Between the second joint of a suction arm and the block that guides its cup stands this link, 300 a year, in oily press-shop air. From the centre of the joint face, which has four M8 threads on 28 high by 60 wide and 5 mm dowels 20 mm either side, the guide block's parallel face is centred 125 mm out and 42 mm up, with four M6 threads on 28 high by 30 wide and 5 mm dowels 15 mm either side. The cup's axis is 43 mm beyond that second face, and 150 N may act there in any direction, as high as 234 mm above the face's centre; a drive module below leaves no room lower than 20.7 mm under the joint face's centre for the first 75 mm. Above, the joint's other half and the link screwed to it swing across, 20.8 mm over that centre, and reach over the first 28 mm.

The load sits high above the link, so a sideways pull twists it as well as bending it: 150 N x 276 mm is 41 N m of twist. An open I-section is poor in twist, so I keep the web thick, 8 mm in a beam 16 mm wide. That gives about 52 MPa of shear in the web and 46 MPa of sideways bending at the root. Bending is worst at the foot of the climb, where the 31 degree slope turns part of the twist into sideways bending: 38 N m there, or about 78 MPa. All three are comfortable for 6061-T6, which yields at 240 MPa or more.

The beam runs level for 40 mm, climbs 42 mm by the 110 mm mark, and runs level again into the far flange, so the first part clears the drive module by 0.2 mm and what swings above it by 0.3 mm. The corners of the crank have 10 mm radii.

It is milled from both sides, with one cranked pocket in each that leaves 4 mm chords. The pockets stop at 108 mm, so solid metal backs the 9 mm far flange. M4 threads in the flanges' sides are for tube clips.

The model, in FreeCAD:

```python
"""Outer link."""

import math
import FreeCAD as App
import Part
from FreeCAD import Vector

JOINT_D = 74
LUG_H = 41
LUG_PITCH = (28, 60)        # four M8: high, wide
DOWEL_D, DOWEL_L, DOWEL_Y = 5, 12, 20       # two dowels locate each flange
FLANGE_T = 9
CHORD_T = 5
ROOT_R = 5
POCKET_FILLET = 3
POCKET_START = FLANGE_T + 1.5
CLIP_HOLE_Z = -6            # a tapped hole in each side of each flange takes a tube clip
LINK_L = 125                # from face to face
CRANK, CRANK_FROM, CRANK_TO, OUTER_W, OUTER_WEB = 42, 40, 110, 16, 8
BLOCK_PITCH, END_FLANGE_W = (28, 30), 44
BLOCK_DOWEL_Y = BLOCK_PITCH[1] / 2
PITCH = {2: 0.4, 2.5: 0.45, 3: 0.5, 4: 0.7, 5: 0.8, 6: 1, 8: 1.25}


def rounded_face(corners):
    """A flat face from (point, corner radius) pairs; radius 0 leaves the corner sharp."""
    points = [p for p, r in corners]
    arcs = []
    for i, (p, r) in enumerate(corners):
        if not r:
            arcs.append((p, None, p))
            continue
        a = (points[i - 1] - p).normalize()
        b = (points[(i + 1) % len(points)] - p).normalize()
        half = a.getAngle(b) / 2
        reach = r / math.tan(half)
        middle = p + (a + b).normalize() * (r / math.sin(half) - r)
        arcs.append((p + a * reach, middle, p + b * reach))
    edges = []
    for i, (start, middle, end) in enumerate(arcs):
        if middle is not None:
            edges.append(Part.Arc(start, middle, end).toShape())
        edges.append(Part.LineSegment(end, arcs[(i + 1) % len(arcs)][0]).toShape())
    return Part.Face(Part.Wire(edges))


def drilled(d, depth, at, way, point=140):
    """A hole from at along way that ends in the drill's point."""
    tip = d / 2 / math.tan(math.radians(point / 2))
    hole = Part.makeCylinder(d / 2, depth, at, way)
    return hole.fuse(Part.makeCone(d / 2, 0, tip, at + way * depth, way))


def tapped(d, depth, at, way):
    """A blind thread from at along way, with three pitches of core hole beyond it."""
    pitch = PITCH[d]
    core = round((d - pitch) * 20) / 20
    thread = Part.makeCylinder(d / 2, depth, at, way)
    return thread.fuse(drilled(core, depth + 3 * pitch, at, way))


def dowel_holes(x, z, way, y=DOWEL_Y):
    """The two dowel holes in a face that looks along x or against it."""
    return [drilled(DOWEL_D, DOWEL_L / 2 + 1, Vector(x, side * y, z), Vector(-way, 0, 0)) for side in (-1, 1)]


def beam_plan(length, beam, far_flange, z):
    """Seen from above: a flange at each end and the beam between them."""
    far = length - FLANGE_T
    half = [(0, JOINT_D / 2, 0), (FLANGE_T, JOINT_D / 2, 0), (FLANGE_T, beam / 2, ROOT_R),
            (far, beam / 2, 0), (far, far_flange / 2, 0), (length, far_flange / 2, 0)]
    return rounded_face([(Vector(x, -y, z), r) for x, y, r in half]
                        + [(Vector(x, y, z), r) for x, y, r in reversed(half)])


def side_pockets(outline, web):
    """One pocket in each side of the beam, with rounded floor edges."""
    face = rounded_face([(Vector(x, web / 2, z), 5.5) for x, z in outline])
    pocket = face.extrude(Vector(0, JOINT_D / 2, 0))
    floor_edges = [e for e in pocket.Edges if e.BoundBox.YMax < web / 2 + 0.01]
    pocket = pocket.makeFillet(POCKET_FILLET, floor_edges)
    return [pocket, pocket.mirror(Vector(0, 0, 0), Vector(0, 1, 0))]


def flange_holes(x, z, width, pitch, d):
    """Four screw holes through a flange that begins at x, and a clip hole in each of its sides."""
    holes = [Part.makeCylinder(d / 2, FLANGE_T, Vector(x, y * pitch[1] / 2, z + h * pitch[0] / 2), Vector(1, 0, 0))
             for y in (-1, 1) for h in (-1, 1)]
    for side in (-1, 1):
        at = Vector(x + FLANGE_T / 2, side * width / 2, z + CLIP_HOLE_Z)
        holes.append(tapped(4, 8, at, Vector(0, -side, 0)))
    return holes


def crank_outline(inset, start, end):
    """The outer link's side between start and end, inset from its top and bottom."""
    rise = math.atan2(CRANK, CRANK_TO - CRANK_FROM)
    half, slip = LUG_H / 2 - inset, inset * math.tan(rise / 2)
    return [(start, -half), (CRANK_FROM - slip, -half), (CRANK_TO - slip, CRANK - half), (end, CRANK - half),
            (end, CRANK + half), (CRANK_TO + slip, CRANK + half), (CRANK_FROM + slip, half), (start, half)]


def crank_pocket():
    """The pocket's corners; it ends on the slope, just short of the upper bend."""
    outline = crank_outline(CHORD_T - 1, POCKET_START, LINK_L)
    low, high = outline[:2], outline[6:]
    end, slope = CRANK_TO - 2, CRANK / (CRANK_TO - CRANK_FROM)
    ends = [(end, z + (end - x) * slope) for x, z in (low[1], high[0])]
    return low + ends + high


def make_outer_link():
    side = rounded_face([(Vector(x, -JOINT_D / 2, z), 10 if 0 < x < LINK_L - 1 else 0)
                         for x, z in crank_outline(0, 0, LINK_L)])
    link = side.extrude(Vector(0, JOINT_D, 0))
    plan = beam_plan(LINK_L, OUTER_W, END_FLANGE_W, -2 * CRANK)
    link = link.common(plan.extrude(Vector(0, 0, 4 * CRANK)))
    cuts = side_pockets(crank_pocket(), OUTER_WEB)
    cuts += flange_holes(0, 0, JOINT_D, LUG_PITCH, 8.5)
    cuts += flange_holes(LINK_L - FLANGE_T, CRANK, END_FLANGE_W, BLOCK_PITCH, 6.6)
    cuts += dowel_holes(0, 0, -1)
    cuts += dowel_holes(LINK_L, CRANK, 1, BLOCK_DOWEL_Y)
    for tool in cuts:
        link = link.cut(tool)
    return link.removeSplitter()


result = make_outer_link()
Part.show(result)
```
